A vertical round-rail guide is screwed to a flat aluminium web 20 mm thick, and its bearing blocks must not run off either end. Measured out from the web, the 15.9 mm shaft's axis lies at 25 mm and the blocks, 63.5 mm wide, fill 12 to 47 mm. A moving plate passes at 47 mm, and side walls stand 95 mm apart. Design the end stop; it backs up the drive's own stops and may see 2,000 N along the rail if those fail. 100 a year.

The stop is a T-shaped block of 6061, milled 12 mm thick and anodised. Its nose is 32 mm wide and stands 36 mm off the web. It covers the shaft's end, meets the block on both sides of it, and still clears the moving plate by 11 mm.

Two ears widen it to 80 mm for M5 x 25 screws, 60 mm apart. They are only 14 mm deep, so the screws reach 11 mm into the web.

The 2,000 N acts about 24 mm off the web and tips the stop over its 6 mm half-thickness: 2,000 x 24/6/2 = 4 kN a screw, or 280 MPa. The nose bends at about 26 MPa. The 7 mm inside corners suit an ordinary end mill and clear the screw heads.

CAD program (build123d, mm):

```python
"""Guide stop. The nose ends at y = 0 and the web's face lies at y = 36; the rail runs along z."""

from functools import cache
from build123d import *

FRONT = (0, -1, 0)
BOTH = (-1, 1)
CUT = Mode.SUBTRACT
HERE = Location()
CAP = "ISO4762"
SUNK = "ISO10642"
CLEARANCE = {3: 3.4, 4: 4.5, 5: 5.5, 6: 6.6, 8: 9, 10: 11}
COUNTERBORE = {3: 6.5, 4: 7.5, 5: 9.5, 6: 11, 8: 14.5}
SUNK_HEAD = 2.24


def facing(point, way):
    return Location(Plane(origin=point, z_dir=way))


class Screws:
    """Like screws: heads at points, facing one way or several, repeated in each frame."""

    def __init__(self, kind, d, length, points, way, frames=(HERE,)):
        self.kind, self.d, self.length = kind, d, length
        ways = way if isinstance(way, list) else [way] * len(points)
        self.spots = [facing(p, w) for p, w in zip(points, ways)]
        self.places = [frame * spot for frame in frames for spot in self.spots]


BENCH_H = 945
LIFT_X, COLUMN_SPAN, COLUMN_Y = 1033, 734, 497
WEB_Y = 40
COLUMNS = [Pos(LIFT_X + s * COLUMN_SPAN / 2, COLUMN_Y, BENCH_H) for s in BOTH]
GUIDE_Z = 137
GUIDE_L = 465
STOP_W, STOP_D, STOP_H, STOP_EAR, STOP_NOSE, STOP_R = 80, 36, 12, 14, 32, 7
STOPS = [Pos(0, WEB_Y - STOP_D, z) for z in (GUIDE_Z - STOP_H, GUIDE_Z + GUIDE_L)]
STOP_SCREWS = Screws(CAP, 5, 25, [(s * 30, WEB_Y - STOP_EAR, stop.position.Z + STOP_H / 2) for s in BOTH for stop in STOPS], FRONT, COLUMNS)


def outline(points, plane=Plane.XY):
    return plane * Face(Wire.make_polygon(points))


def revolved(profile):
    """The solid that a closed profile of (diameter, z) sweeps about Z."""
    return Solid.revolve(outline([(d / 2, z) for d, z in profile], Plane.XZ), 360, Axis.Z)


def drill(screws, origin, profile):
    with Locations(*[origin.inverse() * spot for spot in screws.spots]):
        add(revolved(profile), mode=CUT)


def passages(screws, origin=HERE, sink=0, depth=None):
    """Clearance holes, countersunk for countersunk heads, counterbored where the head lies sink below the face."""
    d, depth = CLEARANCE[screws.d], depth or screws.length
    if screws.kind == SUNK:
        head = SUNK_HEAD * screws.d
        mouth = [(0, 0), (head, 0), (d, (d - head) / 2)]
    elif sink:
        mouth = [(0, sink), (COUNTERBORE[screws.d], sink), (COUNTERBORE[screws.d], 0), (d, 0)]
    else:
        mouth = [(0, 0), (d, 0)]
    drill(screws, origin, [*mouth, (d, -depth), (0, -depth)])


@cache
def make_guide_stop():
    with BuildPart() as stop:
        with BuildSketch() as face:
            Rectangle(STOP_NOSE, STOP_D, align=(Align.CENTER, Align.MIN))
            with Locations((0, STOP_D)):
                Rectangle(STOP_W, STOP_EAR, align=(Align.CENTER, Align.MAX))
            fillet(face.vertices().filter_by(lambda v: abs(v.X) < STOP_W / 2 - 1), STOP_R)
        extrude(amount=STOP_H)
        passages(STOP_SCREWS, STOPS[0])
    return stop.part


result = make_guide_stop()
```
